Sixty of these sheets, with two starter sheets, build the 93 mm long core of a ten-pole servo rotor: 1.2 million a year.

The core is pressed onto a shaft seat knurled over 28.04 mm. A keyway there is 5 mm wide with its floor 12.55 mm from the axis. Round the core lie two rows of ten flat-backed magnets, each 13 mm wide and 4.2 mm thick at the middle, with their outer faces at 26.2 mm radius. They are glued, and the sheet has to place them. Nothing may reach past 26.2 mm, where a band is wound.

The core is two packs, end to end. The rear row of magnets must sit 3° round from the front row, and I want one sheet for both. The core turns with the field, so its flux hardly changes. Peak torque is 28.65 N m, or 0.46 N m a sheet. Packs should reach the shaft in one piece.

Steady flux means few eddy currents, so plain DC01 sheet 1.5 mm thick does the work of electrical steel. A progressive die blanks and stacks it. Five pegs, 2 mm across and 0.6 mm high, lock each sheet to the next.

The magnets are 4.2 mm thick inside a 26.2 mm radius, so their seats are flats 22 mm from the axis. Ten of them make a decagon. At each corner a rib 1 mm wide rises to 24.1 mm radius. Between ribs there is about 13.2 mm for a 13 mm magnet, enough for glue.

The bore is 28 mm, pressed over the knurl. A tab 4.9 mm wide enters the keyway and clears its floor by 0.2 mm. The tab sits 1.5° off the middle of a pole. Turning the rear pack over puts it 1.5° off the other way, which gives the 3° from one tool. Five 2.5 mm holes alternate with the pegs.

CAD program (FreeCAD, mm):

```python
"""Rotor lamination."""

import math
import FreeCAD as App
import Part
from FreeCAD import Vector

CORE_SEAT_D = 28
CORE_KEYWAY_W, CORE_KEYWAY_R, TAB_PLAY = 5, 12.55, 0.1
LOCK_D = 2
LOCK_GRIP = 0.02
POLES, SKEW = 10, 3
CORE_SHEET_T = 1.5
CORE_LOCK_H = 0.6
MAGNET_SEAT_R = 22
STACKING_R, STACKING_HOLE = 18, 2.5


def polar(radius, degrees):
    return radius * math.cos(math.radians(degrees)), radius * math.sin(math.radians(degrees))


def circle_of(radius, count, first=0):
    return [polar(radius, first + 360 * k / count) for k in range(count)]


ROTOR_LOCKS = circle_of(STACKING_R, POLES // 2, 360 / POLES)


def rounded_bar(x, length, width, height, radius):
    """Bar from x along +x, centred on y, with rounded upright edges."""
    bar = Part.makeBox(length, width, height, Vector(x, -width / 2, 0))
    upright = [e for e in bar.Edges if e.BoundBox.ZLength > height / 2]
    return bar.makeFillet(radius, upright)


def rotor_section(thickness):
    """The tab stands half the skew off a pole, so the rear pack, turned over, gives the whole skew."""
    first_rib = 180 / POLES - SKEW / 2
    corners = [Vector(x, y, 0) for x, y in
               circle_of(MAGNET_SEAT_R / math.cos(math.pi / POLES), POLES, first_rib)]
    outline = Part.makePolygon(corners + corners[:1])
    shape = Part.Face(outline).extrude(Vector(0, 0, thickness))

    rib = rounded_bar(MAGNET_SEAT_R + 1 - 2.2 / 2, 2.2, 1, thickness, 0.3)  # ribs that place the magnets
    shape = shape.fuse([rib.rotated(Vector(0, 0, 0), Vector(0, 0, 1), first_rib + 360 * k / POLES)
                        for k in range(POLES)])
    shape = shape.cut(Part.makeCylinder(CORE_SEAT_D / 2, thickness))
    shape = shape.fuse(rounded_bar(CORE_KEYWAY_R + 2 * TAB_PLAY, 3, CORE_KEYWAY_W - TAB_PLAY, thickness, 0.3))
    shape = shape.cut([Part.makeCylinder(STACKING_HOLE / 2, thickness, Vector(x, y, 0))
                       for x, y in circle_of(STACKING_R, POLES // 2)])
    return shape.removeSplitter()


thickness = CORE_SHEET_T
shape = rotor_section(thickness)
locks = ROTOR_LOCKS
peg = CORE_LOCK_H

sheet = shape.fuse([Part.makeCylinder((LOCK_D + LOCK_GRIP) / 2, peg, Vector(x, y, -peg))
                    for x, y in locks])
sheet = sheet.cut([Part.makeCylinder(LOCK_D / 2, peg, Vector(x, y, thickness - peg))
                   for x, y in locks])

result = sheet.removeSplitter()
Part.show(result)
```
